The left column of a saw portal is a welded box. This part forms its front, its outer side and the start of its inner side. Datum: the column's front outer corner, on top of the foot plate.

- Column 340 mm wide. Foot plate below, reaching 520 mm back; its cable window (97 to 317 mm across, 95 to 375 mm back) stays open.
- Beam above: underside at 582 mm, 310 mm deep, front flush with the column, lower edge rounded to 18 mm.
- Back wall: 470 mm back at the foot, leaning to 310 mm at a height of 362 mm, then upright; 250 mm radius between.
- A 6 mm plate closes the rest of the inner side. A 6 mm haunch cheek meets that side 20.5 mm behind the front, over the top 150 mm.
- Column load: 4.5 kN down, 2.3 kN sideways about 930 mm above the foot.
- 60 a year.

I fold three faces from one 6 mm S235 sheet, which saves two long corner welds and the distortion they bring. The bends have a 12 mm inside radius.

With the other walls, the box has a second moment of about 1.4 x 10⁸ mm⁴ at its narrow part. The sideways load bends it with 2,300 x 930 = 2.1 x 10⁶ N mm, under 3 MPa at the wall. The 6 mm is there for stiffness and sound welding.

The inner return ends 80 mm behind the front. The closing seam then lies well behind the haunch cheek, and the two welds don't cross. The outer side is cut to the back wall's lean and radius.

At the top, the front wall would miss the beam's rounded edge. Behind 6 mm of wall the gap is 18 - √(18² - 12²) = 4.6 mm. A lip 300 mm wide and 4.5 mm high fills it and gives the weld a root.

CAD program (build123d, mm):

```python
"""Column shell.

The origin is the middle of the column's front, on top of the foot plate; the brief's datum, the front outer corner, is at x = -170.
x runs towards the inner side, y to the back, z up.
"""

from functools import cache
from build123d import *

BASE_BOTTOM = 210
TUBE_H = 280
BASE_TOP = BASE_BOTTOM + TUBE_H
PAD_T = 24
PAD_TOP = BASE_TOP + PAD_T
COLUMN_W = 340
COLUMN_T = 6
COLUMN_R = 12
COLUMN_RETURN = 80
COLUMN_Z, COLUMN_FOOT, COLUMN_WAIST, FLARE_R = PAD_TOP + PAD_T, 470, 362, 250
BEAM_D = 310
BEAM_BOTTOM = 1120
COLUMN_H, COLUMN_LIP = BEAM_BOTTOM - COLUMN_Z, 4.5


def block(xs, ys, zs, mode=Mode.ADD):
    with Locations((xs[0], ys[0], zs[0])):
        Box(xs[1] - xs[0], ys[1] - ys[0], zs[1] - zs[0], align=Align.MIN, mode=mode)


def span(size):
    return -size / 2, size / 2


def corner(sketch, point):
    return sketch.vertices().sort_by_distance((*point, 0))[0]


def folded(plane, points, thickness, radius):
    """Section of a sheet that follows the points and lies to their left, with that inside bend radius."""
    face = [Vector(point) for point in points]
    ways = [(b - a).normalized() for a, b in zip(face, face[1:])]
    lefts = [Vector(-way.Y, way.X) for way in ways]
    back = [point + (a + b) * (thickness / (1 + a.dot(b))) for point, a, b in zip(face, lefts[:1] + lefts, lefts + lefts[-1:])]
    with BuildSketch(plane) as section:
        Polygon(*[(point.X, point.Y) for point in face + back[::-1]], align=None)
        for near, far, a, b in zip(face[1:], back[1:], ways, ways[1:]):
            outside, inside = (near, far) if a.cross(b).Z > 0 else (far, near)
            fillet(corner(section, (outside.X, outside.Y)), radius + thickness)
            fillet(corner(section, (inside.X, inside.Y)), radius)
    return section.sketch


def column_side_view(front):
    with BuildSketch(Plane.YZ) as outline:
        Polygon((front, 0), (COLUMN_FOOT, 0), (BEAM_D, COLUMN_WAIST), (BEAM_D, COLUMN_H), (front, COLUMN_H), align=None)
        fillet(corner(outline, (BEAM_D, COLUMN_WAIST)), FLARE_R)
    return outline.sketch


@cache
def make_column_shell():
    half = COLUMN_W / 2
    with BuildPart() as shell:
        extrude(folded(Plane.XY, [(-half, COLUMN_FOOT), (-half, 0), (half, 0), (half, COLUMN_RETURN)], COLUMN_T, COLUMN_R), COLUMN_H)
        extrude(column_side_view(0), half, both=True, mode=Mode.INTERSECT)
        block(span(COLUMN_W - 2 * (COLUMN_R + COLUMN_T) - 4), (0, COLUMN_T), (COLUMN_H, COLUMN_H + COLUMN_LIP))  # meets the beam's round edge
    return shell.part


result = make_column_shell()
```
